- **Job:** two of these hold a stack of filter media in a round helium vessel, one at each end, and let the gas through. One part must serve both places.
- **Vessel:** 116 mm bore. The upper plate rests on a concentric rim with a 110 mm opening.
- **Tube:** 12.7 mm outside, parallel to the vessel's axis and 47.5 mm from it, passes through both plates.
- **Spring:** 50 mm outside, 4 mm wire, centred on the lower plate. It presses with 147 N and moves the plate up to 16 mm as the media settle.
- **Media:** soft felt pads lie against both plates and seal against the bore and tube.
- **Flow:** 1.55 litres a second.
- **Environment:** helium with traces of oil, up to 70 °C. Nothing may flake off into the gas.
- **Number:** 2,000 a year.

The felts do the sealing, so the plate can be loose. At 114 mm it has 1 mm a side in the bore, and its 14 mm hole clears the tube by 0.65 mm a side. It still laps the 110 mm rim all round.

I punch it from 2 mm stainless 304, which needs no coating that could flake. Round 5 mm holes at 8 mm pitch leave webs of 3 mm, one and a half thicknesses, which punch cleanly. Some 120 holes open about 2,350 mm², so the gas passes at only 0.7 m/s. They keep at least 3 mm from the plate's edge and from the tube hole.

Spread over the 110 mm opening, 147 N stresses a solid disc to about 15 MPa. With 3 mm of metal left in every 8, that is about 40 MPa, far below yield. Tumbling takes off the burrs that would catch the felt or come loose.

CAD program (FreeCAD, mm):

```python
"""Perforated plate."""

import math
import FreeCAD as App
import Part
from FreeCAD import Vector

PORT_Y = 47.5
PLATE_D, PLATE_T, PLATE_HOLE_D, PLATE_PITCH, PLATE_RIM, PLATE_TUBE_D = 114, 2, 5, 8, 3, 14


def layer(d, hole, thickness):
    """A disc of the filter stack, pierced for the inlet tube."""
    disc = Part.makeCylinder(d / 2, thickness)
    return disc.cut(Part.makeCylinder(hole / 2, thickness + 2, Vector(0, -PORT_Y, -1)))


def perforations():
    across = int(PLATE_D // PLATE_PITCH)
    steps = [(i - (across - 1) / 2) * PLATE_PITCH for i in range(across)]
    grid = [(x, y) for x in steps for y in steps]
    margin = PLATE_HOLE_D / 2 + PLATE_RIM
    return [(x, y) for x, y in grid if math.hypot(x, y) <= PLATE_D / 2 - margin and math.hypot(x, y + PORT_Y) >= PLATE_TUBE_D / 2 + margin]


part = layer(PLATE_D, PLATE_TUBE_D, PLATE_T)
holes = [Part.makeCylinder(PLATE_HOLE_D / 2, PLATE_T + 2, Vector(x, y, -1)) for x, y in perforations()]

result = part.cut(holes)
Part.show(result)
```
